This part carries one end of a robot finger's swing axis above its drive's frame, and slides to tension a toothed belt.

Required, with heights below the swing axis:
- hold a flanged ball bearing, 6 x 10 x 2.5 mm with a flange of 11.2 x 0.6, on the axis; its far end must centre a sensor ring of 10.1 mm bore
- slide in the frame's slideway, 20.26 mm wide, 2 mm deep and closed at 19.6 with corners of 0.8 mm radius, by 0.3 mm both ways
- be locked there by two M2.5 screws through the frame, 8 mm either side at 16.2
- take two spacers with 2 mm spigots on the centre line, at 8.9 and 17.3
- clear a gear of 20 mm diameter, centred at 27, whose face is level with the slideway's floor
- stay inside a roof that swings round the axis at 7.6 mm
- clear the side walls under that roof, 6.9 mm either side of the axis and down to 9, which swing with it by 20° both ways
- leave room for a flat cable that arches over the head, where the roof is raised to 8.2 mm
- carry 200 N along its length

500 a year.

Everything has to fit in a plate 2 mm thick, the depth of the slideway. The clamping screws must find their thread in that plate, and 2 mm gives an M2.5 only 4.4 turns. I want those turns in steel, so I mill the post from 42CrMo4 and blacken it.

It has the shape of an inverted T. The foot is 20.2 mm wide and runs in the slideway with 0.06 mm of play, which keeps the axis upright while it slides. The neck is 6.4 mm wide and must not grow: at 20° the lower corners of the swinging walls come to 3.4 mm from the centre line, 0.2 mm from its side. The head has a 6.1 mm radius, which leaves the cable 2.1 mm under the raised part of the roof.

The ring round the bearing is the weakest section: two sides of 1.09 x 1.8 mm, so 200 N gives 51 MPa. The bearing's flange sits on a step 0.2 mm deep. That lets the far end stand 0.1 mm proud of the plate. Alone it would centre the sensor poorly: the bearing's own 0.15 mm chamfer takes up all of that height and leaves 9.9 mm at the plate, so the sensor ring could sit 0.1 mm off the axis instead of 0.05. So I have the ring bonded to the post over a turned plug, before the shaft goes in. The plug rests on the bearing's far end, with 5.98 mm in the bearing's 6 mm bore and 10.07 mm in the ring's 10.1 mm. Half of both plays, 0.01 + 0.015 mm, leaves the ring at most 0.025 mm off the bore's axis. The plug is drawn out when the bond has set, and serves for the next post. A relief of 0.15 mm keeps the foot off the gear's face.

The part in build123d (millimetres):

```python
"""Post. Two posts carry the swing axis, and slide as one."""

from build123d import *

LEAD_IN = 0.3
CUTTER_R = 0.8  # outer corners, like those of the slideway
POCKET_R = 1.6  # inside corners, at both ends of the neck
BOND = 0.02  # play of a reamed or turned fit that takes retaining compound
BEARING_D = 8
BEARING_W = 2
FLANGE_D = 9.2
POST_BEARING_D = 10
SEAT_D = BEARING_D + BOND
POST_SEAT_D = POST_BEARING_D + BOND
POST_STEP = 0.2  # under the flange; the far end of the bearing stands 0.1 proud, all chamfer, so a plug in its bore centres the potentiometer for bonding
POST_R, POST_HALF, POST_T = 6.1, 3.2, BEARING_W
POST_FOOT, POST_SOLE, POST_FOOT_HALF = 13.8, 19.3, 10.1  # drop of the top and the bottom of a post's foot, and its half width
POST_RELIEF = 0.15
POST_SCREWS = [(side * 8, -16.2) for side in (-1, 1)]
GEAR_DROP = 27
BASE_GEAR = (20, 11)
POST_SPACERS = [(0, -8.9), (0, -17.3)]
SPACER_SPIGOT = (2, 1.8)
ON_FLOOR = (Align.CENTER, Align.CENTER, Align.MIN)
HANGING = (Align.CENTER, Align.CENTER, Align.MAX)
FLIP = Rot(180, 0, 0)


def disc(d, z0, z1, at=((0, 0),), mode=Mode.ADD):
    with Locations([(x, y, z0) for x, y in at]):
        Cylinder(d / 2, z1 - z0, align=ON_FLOOR, mode=mode)


def bore(d, z0, z1, at=((0, 0),)):
    disc(d, z0, z1, at, Mode.SUBTRACT)


def pad(sketch, z0, z1, mode=Mode.ADD):
    extrude(Pos(0, 0, z0) * sketch, amount=z1 - z0, dir=(0, 0, 1), mode=mode)


def drilled(d, depth, places):
    with Locations(places):
        Cylinder(d / 2, depth, align=HANGING, mode=Mode.SUBTRACT)


def lead_in(d, places, size=LEAD_IN):
    with Locations(places):
        Cone(d / 2, d / 2 + size, size, align=HANGING, mode=Mode.SUBTRACT)


def bearing_seat(sunk, places, d=SEAT_D, recess_d=FLANGE_D + 0.5):
    """The seat of a flanged bearing, under a recess for its flange."""
    drilled(recess_d, sunk, places)
    drilled(d, sunk + BEARING_W, places)
    lead_in(d, [at * Pos(0, 0, -sunk) for at in places])


def outline(rects=(), circles=(), corner=0, hollow=0):
    """Rectangles (x0, x1, y0, y1) and circles (x, y, r) as one sketch, its outer and inner corners rounded."""
    with BuildSketch() as s:
        for x0, x1, y0, y1 in rects:
            with Locations(((x0 + x1) / 2, (y0 + y1) / 2)):
                Rectangle(x1 - x0, y1 - y0)
        for x, y, r in circles:
            with Locations((x, y)):
                Circle(r)
    return rounded(s.sketch, corner, hollow)


def rounded(sketch, corner=0, hollow=0):
    """The sketch with a radius on each outer corner and another in each inner corner."""
    face = sketch.face()
    for radius, outer in ((corner, True), (hollow, False)):
        picked = []
        for v in face.vertices() if radius else []:
            at = Vector(v)
            ways = [e % t * (1 - 2 * t) for e in face.edges() for t in (0, 1) if (e @ t - at).length < 1e-5]
            between = ways[0] + ways[1]
            if between.length > 0.05 and face.is_inside(at + between.normalized() * 0.02) == outer:
                picked.append(v)
        if picked:
            face = face.fillet_2d(radius, picked)
    return Sketch([face])


with BuildPart() as p:
    foot, neck = (-POST_FOOT_HALF, POST_FOOT_HALF, -POST_SOLE, -POST_FOOT), (-POST_HALF, POST_HALF, -POST_SOLE, 0)
    pad(outline([foot, neck], [(0, 0, POST_R)], CUTTER_R, POCKET_R), 0, POST_T)
    bearing_seat(POST_STEP, [FLIP], POST_SEAT_D, 2 * POST_R + 1)
    bore(BASE_GEAR[0] + 1, POST_T - POST_RELIEF, POST_T, [(0, -GEAR_DROP)])
    bore(SPACER_SPIGOT[0], 0, POST_T, POST_SPACERS)
    bore(2.5, 0, POST_T, POST_SCREWS)

result = p.part
```
